This is the upper half of a small round solar housing on a toy. It holds the cell down and lets the light in. Measure from the seam with the lower tray and from the housing's centre.

The tray is 40.4 mm across at the seam. It has four 1.6 mm sockets, 2.2 mm deep, at 15.2 mm to either side in x and 6.5 mm in y. The cell is 24 mm in x and 28 mm in y. It lies on soft foam, and its face should be held 1.6 mm above the seam. On that face is a clear resin crown, 21.7 x 25.7 mm and 0.7 mm high, that must stay uncovered.

Children grip the housing to aim it, and it stands in the sun. It closes without screws or glue, 200,000 times a year.

The ceiling sits 1.6 mm above the seam, so closing the housing traps the cell on its foam with no further parts. With a 1.2 mm roof the bezel stands 2.8 mm above the seam, and the resin crown ends 0.5 mm below its outer face, out of reach of scratches on a flat table.

The window is 22 x 26 mm. That clears the crown by 0.15 mm a side and leaves a 1 mm lip on the cell all round.

Four 2.6 mm posts run from the roof to the seam, 1.9 mm clear of the cell's sides. Each ends in a 2 mm peg with three crush ribs, 0.2 mm tight in its socket. They should hold against a child's grip without glue.

The outer edge is rounded to 1.7 mm for the fingers. All features lie along one pull, so it is a simple ABS injection moulding, parted at the seam.

The model, in CadQuery:

```python
"""Solar bezel. z = 0 is the tray's underside, 4 mm below the seam."""

import math
import cadquery as cq

WALL = 1.2
DRAFT = 1
CRUSH = 0.2  # over its crush ribs a shell's short peg is so much larger than its socket
CRUSH_R = 0.3
CORE_PLAY = 0.1  # between its ribs each is so much smaller than its socket
PEG_D = 1.6  # the sockets that pin two shells together
PEG_L = 2.2
PEG_POST_D = 2.6
LEAD_IN = 0.3
MODULE_D = 40.4
MODULE_H = 6.8
MODULE_SEAM_Z = 4
MODULE_EDGE_R = 1.7
MODULE_PEGS = [(x, y) for x in (-15.2, 15.2) for y in (-6.5, 6.5)]
WINDOW = (22, 26)
SLOPE = math.tan(math.radians(DRAFT))


def drafted_boss(x, y, d, root, tip):
    """A round boss of that diameter at its tip, which thickens toward its root."""
    height = root - tip
    return cq.Workplane(obj=cq.Solid.makeCone(d / 2, d / 2 + SLOPE * height, height, cq.Vector(x, y, tip)))


def peg(x, y, d, root, tip):
    """A peg for a socket of that diameter: a drafted core with three straight crush ribs and a lead-in."""
    height = root - tip
    base = cq.Workplane("XY", origin=(x, y, tip))
    core = drafted_boss(x, y, d - CORE_PLAY - 2 * SLOPE * height, root, tip)
    ribs = base.polarArray((d + CRUSH) / 2 - CRUSH_R, 90, 360, 3).circle(CRUSH_R).extrude(height)
    blunt = base.circle(d / 2 + CRUSH).extrude(height).faces("<Z").edges().chamfer(LEAD_IN + CRUSH)
    return core.union(ribs).intersect(blunt)


def bezel_hull(inset=0.0):
    rim = MODULE_D / 2 - inset
    return (
        cq.Workplane("XZ")
        .polyline([(0, MODULE_SEAM_Z), (rim, MODULE_SEAM_Z), (rim - 0.1, MODULE_H - inset), (0, MODULE_H - inset)])
        .close()
        .revolve(360, (0, 0), (0, 1))
        .faces(">Z")
        .edges()
        .fillet(MODULE_EDGE_R - inset)
    )


bezel = bezel_hull().cut(bezel_hull(WALL))
for x, y in MODULE_PEGS:
    bezel = bezel.union(drafted_boss(x, y, PEG_POST_D, MODULE_H - WALL / 2, MODULE_SEAM_Z))
    bezel = bezel.union(peg(x, y, PEG_D, MODULE_SEAM_Z, MODULE_SEAM_Z - PEG_L + 0.2))
window = cq.Workplane("XY", origin=(0, 0, MODULE_H)).rect(*WINDOW).extrude(-WALL)

result = bezel.cut(window)
```
